- Seats the battery of a small driverless vehicle on its steel floor.
- The battery is 400 wide, 300 long and 180 high, weighs 27 kg, and is lowered in from above.
- Datum: the battery's centre, x across, y lengthwise.
- Two straps, 30 wide, pass over it lengthwise at x = ±70. Their feet stand on this part, 24 long beyond each end of the battery. M4 screws at (±70, ±165) go through into the floor.
- The straps hold the battery lengthwise and down; sideways it needs support here.
- Room: x within ±210, y within ±178.
- Sideways load: about 14 N in curves, more in knocks.
- Dry, closed compartment. 150 a year; keep it light.

The straps already hold the battery at its ends, so the tray needs only two upturned sides. That makes it one laser-cut sheet with two bends.

Inside it is 402 mm wide, 1 mm of play on each side of the battery. The sides are 30 mm high, enough to guide the pack as it comes down and to hold it in a knock. The ends stay open.

Its length of 348 mm carries the whole of each strap's foot. Four 4.5 mm holes let the strap screws pass through foot and tray into the floor, so the tray needs no screws of its own.

Aluminium 2 mm thick is plenty, because the floor carries the weight. The tray weighs about 0.9 kg and needs no coating in a dry compartment.

The part in CadQuery (millimetres):

```python
"""Battery tray."""

import cadquery as cq

SHEET, SHEET_R = 2, 2  # the sheet's thickness and its inner bend radius
BATTERY = (400, 300, 180)
STRAP_X = 70
STRAP_FOOT = 24
BATTERY_PLAY = 1
STRAP_HOLES = [(i * STRAP_X, j * (BATTERY[1] / 2 + 15)) for i in (1, -1) for j in (1, -1)]
CLEAR = {3: 3.4, 4: 4.5, 5: 5.5, 6: 6.6, 8: 9, 10: 11}

half = BATTERY[0] / 2 + BATTERY_PLAY + SHEET
width = BATTERY[1] + 2 * STRAP_FOOT

inside = (
    cq.Workplane("XY", origin=(0, 0, SHEET))
    .box(2 * (half - SHEET), width, 30, centered=(True, True, False))
    .edges("|Y and <Z")
    .fillet(SHEET_R)
)
tray = (
    cq.Workplane("XY")
    .box(2 * half, width, 30, centered=(True, True, False))
    .edges("|Y and <Z")
    .fillet(SHEET_R + SHEET)
    .cut(inside)
    .faces("<Z")
    .workplane(origin=(0, 0, 0))
    .pushPoints(STRAP_HOLES)
    .hole(CLEAR[4])
)

result = tray
```
